The lower yoke of a transformer core lies between two clamp channels. Something at each end must stop it from shifting lengthwise. Measure from the point midway between two M16 studs that cross from clamp to clamp beyond the yoke's end.

- The studs lie 40 mm above and below that point. They are threaded from end to end.
- An insulating board covers the yoke's end. Its face is 56 mm away, toward the core, and it reaches from 51 mm below the point to 161 mm above.
- The stop must touch the board at mid-depth, halfway between the clamps.
- Room: 381 mm between the clamps, 79 mm up and down, 110 mm away from the core.
- No steady load; it takes knocks in handling and transport.
- It must be earthed through the studs.
- Dry plant room, 600 a year.

The studs already cross at the right place, so the stop hangs on them: an upright plate, square to the studs, whose edge meets the yoke's end board. A push from the yoke then runs in the plane of the plate, where it is stiffest.

It is 4.76 mm S235, laser cut and folded once. The upright is 80 long, from the board's face to 24 past the studs, and touches the board over about 113 of height. Two 18 mm holes, 80 apart, take the M16 studs with 2 mm of play, so the edge can be pushed up to the board before the nuts are tightened. Nuts on both sides hold the plate at mid-depth.

A foot 40 wide is folded along the lower edge and stiffens the plate against bending sideways. Its bend is far enough below the lower hole for the nut to seat flat.

The plate is painted, but the nuts' seats stay bare, which earths it.

CAD program (CadQuery, mm):

```python
"""Stop plate. Bears on the lower yoke's end board; its origin lies between the two studs."""

import math

import cadquery as cq

INCH = 25.4
CLEAR = {5: 5.5, 8: 9, 10: 11, 12: 13.5, 16: 18}
PITCH = 490
PACKETS = ((140, 170), (120, 270), (100, 352))  # strip width, stack over that step
LIMB_W = PACKETS[0][0]
CORE_END = PITCH + LIMB_W / 2
END_BOARD_T = 4
STUD_X = 620
STUD_SPAN = 80
STOP_T, STOP_L, STOP_H, STOP_FOOT = 3 * INCH / 16, 80, 135, 40


def angle_section(workplane, long, short, thickness, radius):
    """A strip bent square: its outer corner at the origin, its legs along +x and +y."""
    bend = radius + thickness
    inner = bend - radius * math.sqrt(0.5)
    outer = bend - bend * math.sqrt(0.5)
    return (
        workplane.moveTo(bend, 0)
        .lineTo(long, 0)
        .lineTo(long, thickness)
        .lineTo(bend, thickness)
        .threePointArc((inner, inner), (thickness, bend))
        .lineTo(thickness, short)
        .lineTo(0, short)
        .lineTo(0, bend)
        .threePointArc((outer, outer), (bend, 0))
        .close()
    )


corner = (CORE_END + END_BOARD_T - STUD_X, -STOP_T / 2, -STOP_H / 2 - STOP_T)
stop = angle_section(cq.Workplane("YZ", origin=corner), STOP_FOOT, STOP_H, STOP_T, STOP_T).extrude(STOP_L)

stud_holes = (
    cq.Workplane("XZ")
    .pushPoints([(0, -STUD_SPAN / 2), (0, STUD_SPAN / 2)])
    .circle(CLEAR[16] / 2)
    .extrude(STOP_T, both=True)
)

result = stop.cut(stud_holes)
```
